A snap coupling between toy robot modules needs 800,000 of these sliding hooks a year, each holding up to 20 N along the coupling's axis and retreating as a neighbour's lip passes. Measured from the ball's centre, with radii outward from the coupling's axis, the hook stands in a 12 mm wide window that ends at 11.8 mm radius in a floor between heights 19.8 and 21, above a board at 18.4; it may move 0.7 mm inward, and a 2.4 mm spring centred at height 19.7, 0.7 mm off the middle, pushes it outward at 5.6 mm radius with 4.7 to 9.5 N. The window's inner edge lies at 8 mm radius, and from it a slot 4.4 mm wide, open from the board up to height 21, runs inward to 4.9 mm. Under the floor, two posts beside this slot stop the hook's outward slide with their inner faces, 6.5 mm from the axis, and two more, 5.3 mm apart, guide its outer end beyond the window. The neighbour's lip lies at 10.2 mm radius with its holding edge at height 22.8, must be passed with a 0.6 mm stroke, and has a notch of 2 mm radius centred at 9.85 mm that must stop twist.

The hook slides dry at every snap, so it is moulded in acetal. It stands 10.2 mm wide and 1.2 mm thick, with a barb reaching 10.8 mm, which is 0.6 mm past the lip. The barb's crest has the lip's own 10.2 mm radius, shifted outward, so its whole width clears at the same stroke. Both faces of the barb slope, so that the hook goes in and comes out under force without breaking.

A rib of 1.85 mm radius in the middle fits the neighbour's notch and takes twist. The foot is 1.2 mm thick between board and floor, with 0.05 mm below and 0.15 mm above. Its toe, 5 mm wide, reaches under the floor beyond the window and takes the pull. At the inner end a 6.2 mm wide heel stops the hook, and its raised middle gives the spring a face. Everything leaves a straight-pull mould, with two core blades beside the rib to form the barb.

The part in build123d (millimetres):

```python
"""Hook. A hook with its barb, the rib that keys into the neighbour's notch, and the foot on which it slides."""

import math
from build123d import *

LOW = (Align.CENTER, Align.CENTER, Align.MIN)
DRAFT = 1
LEAD_IN = 0.3
BALL_R = 27.5
PORT_R = 15
FLOOR = 21
LUG_WINDOW_W = 4.4
LIP_R = 10.2
HOOK_IN, HOOK_OUT, HOOK_W, HOOK_TOP, HOOK_CORNER = 8.8, 10, 10.2, 24.9, 1.2
BARB_R, BARB_TIP, BARB_ROOT = 10.8, 23.3, 22.4
RIB_AT, RIB_R, RIB_TOP = 9.8, 1.85, 21.9
EDGE_BLEND = 0.2
PORT_WALL = 1.2
FLOOR_UNDER = FLOOR - PORT_WALL
PORT_BOARD_TOP = 18.4
HOOK_PLAY = 0.15
FOOT_UNDER, FOOT_TOP = PORT_BOARD_TOP + 0.05, FLOOR_UNDER - HOOK_PLAY
TAIL_FROM, TAIL_W, HEEL_T, HEEL_W = 5.6, LUG_WINDOW_W - 2 * HOOK_PLAY, 0.9, 6.2  # the heel takes the spring and stops the hook
NECK_W, TOE_FROM, TOE_END, TOE_W = 3, 10.95, 13.2, 5  # the toe takes the pull


def lean(height, angle=DRAFT):
    """What a drafted wall gains over its height."""
    return height * math.tan(math.radians(angle))


def both_sides(points):
    """A closed outline from its right half."""
    return [*points, *[(-y, z) for y, z in reversed(points)]]


def hook_front():
    """A hook seen from outside, before its corners are rounded."""
    return both_sides([(HOOK_W / 2 + lean(FLOOR - h), h) for h in (FOOT_UNDER, HOOK_TOP + 0.1)])


rib_in, rib_out = (HOOK_IN + HOOK_OUT) / 2, RIB_AT + RIB_R + 0.1
with BuildPart() as rib:
    with BuildSketch(Plane.XZ):
        Polygon((rib_in, FOOT_UNDER), (rib_out, FOOT_UNDER), (rib_out, RIB_TOP), (BARB_R - 0.3, BARB_TIP + 0.5), (rib_in, BARB_TIP + 0.5), align=None)
    revolve(axis=Axis.Z, revolution_arc=180)
    with Locations((0, RIB_AT, FOOT_UNDER)):
        Cone(RIB_R + lean(FLOOR - FOOT_UNDER), RIB_R - lean(HOOK_TOP - FLOOR), HOOK_TOP - FOOT_UNDER, align=LOW, rotation=(0, 0, -90), mode=Mode.INTERSECT)
with BuildPart() as hook:
    with BuildSketch(Plane.XZ) as section:
        Polygon((HOOK_IN - lean(FLOOR - FOOT_UNDER), FOOT_UNDER), (HOOK_OUT - lean(BARB_ROOT - FOOT_UNDER), FOOT_UNDER), (HOOK_OUT, BARB_ROOT),
                (BARB_R + 0.1, BARB_TIP + 0.1), (HOOK_OUT + 0.1, HOOK_TOP), (HOOK_IN + lean(HOOK_TOP - FLOOR), HOOK_TOP), align=None)
        fillet(section.vertices().group_by(Axis.Y)[-1], 0.25)
    revolve(axis=Axis.Z, revolution_arc=180)
    with BuildSketch(Plane.XZ) as front:
        Polygon(*hook_front(), align=None)
        fillet(front.vertices().group_by(Axis.Y)[-1], HOOK_CORNER)
    extrude(amount=-PORT_R, mode=Mode.INTERSECT)
    fillet([edge for edge in hook.edges() if abs((edge @ 0).Z - (edge @ 1).Z) > 0.01], EDGE_BLEND)
    # the barb's crest has the lip's radius, so that all of it clears the lip at the same stroke
    with Locations((0, BARB_R - LIP_R)):
        Cylinder(LIP_R, BALL_R, align=LOW, mode=Mode.INTERSECT)
    add(rib.part)
    with BuildSketch(Plane.XY.offset(FOOT_UNDER)) as foot:
        Polygon(*both_sides([(HEEL_W / 2, TAIL_FROM), (HEEL_W / 2, TAIL_FROM + HEEL_T), (TAIL_W / 2, TAIL_FROM + HEEL_T), (TAIL_W / 2, rib_in - 0.3),
                             (NECK_W / 2, rib_in - 0.3), (NECK_W / 2, TOE_FROM), (TOE_W / 2, TOE_FROM), (TOE_W / 2, TOE_END)]), align=None)
        chamfer(foot.vertices().group_by(Axis.Y)[-1], LEAD_IN)
    extrude(amount=FOOT_TOP - FOOT_UNDER)
    with Locations((0, TAIL_FROM + HEEL_T / 2, FOOT_TOP)):
        Box(TAIL_W, HEEL_T, FLOOR - HOOK_PLAY - FOOT_TOP, align=LOW)

result = hook.part
```
